A 415 kg underwater vehicle hangs from one lift eye on a welded frame. Two like beams cross this frame and pass the eye's load to its sides; design the beam.

Heights are from the lower edge of the side cheeks.
- Cheeks: inner faces 230 mm apart, 130 mm high. The beam is welded between them.
- Eye blade: 20 mm thick and 120 mm wide, standing upright between the two beams. Its edges are welded to the middle of each beam's face. It is full width from 38 to 407, and the eye is at 510.
- The blade is thin in the direction from cheek to cheek, and needs support that way.
- Load at the eye, shared by both beams: 14 kN, upright or leaning 15 degrees toward a cheek.
- From 135 upward there is room at the blade's edges only in slots 106 mm wide. Nothing may stand above 450, where the shackle swings.
- Salt water, and 24 beams a year.

Leaning 15 degrees, the pull has a side part of 3.62 kN, high above the cheeks and across the blade's thin direction. A straight crossbar would leave the blade to bend alone. So each beam grows an upright horn along the blade's edge, and the two horns act as flanges of an H.

A horn is 90 mm wide at its root, at height 120, and tapers to 40 mm at 415, roughly as the bending falls. With 10 mm plate and the blade's help ignored, the root sees 3.62 kN × 390 mm over 27,000 mm³, or 52 MPa. Higher up it is about 67 MPa. Yield is about 205.

The crossbar is 90 mm deep and meets the horn in a 15 mm radius, which ends just below the slots.

316 stands salt water and welds well. The shape is flat, so it is laser-cut in one piece and no weld crosses the highly loaded edges at the root.

The model, in build123d:

```python
"""Lift beam, drawn flat: x runs from cheek to cheek, y is up. The cheeks' lower edge is at y = 555."""

from build123d import *

INNER_X = 125
CHEEK_T = 10
BEAM_T = 10
BEAM_Z = (585, 675)
HORN_Z = 970
HORN_ROOT = 45
HORN_TIP = 20


def outline(points, plane=Plane.XY):
    """A closed sketch through (u, v) or (u, v, corner radius)."""
    flat = [p[:2] for p in points]
    area = sum(a[0] * b[1] - b[0] * a[1] for a, b in zip(flat, flat[1:] + flat[:1]))
    with BuildSketch(plane) as sketch:
        Polygon(*(flat if area > 0 else flat[::-1]), align=None)
        for u, v, radius in (p for p in points if len(p) == 3):
            fillet(sketch.vertices().sort_by_distance((u, v, 0))[0], radius)
    return sketch.sketch


def both_sides(points):
    """An outline from its half at positive u."""
    return list(points) + [(-p[0], *p[1:]) for p in reversed(points)]


with BuildPart() as p:
    extrude(outline(both_sides([*[(INNER_X - CHEEK_T, z) for z in BEAM_Z], (HORN_ROOT, BEAM_Z[1], 15), (HORN_TIP, HORN_Z, 8)])), BEAM_T)

result = p.part
```
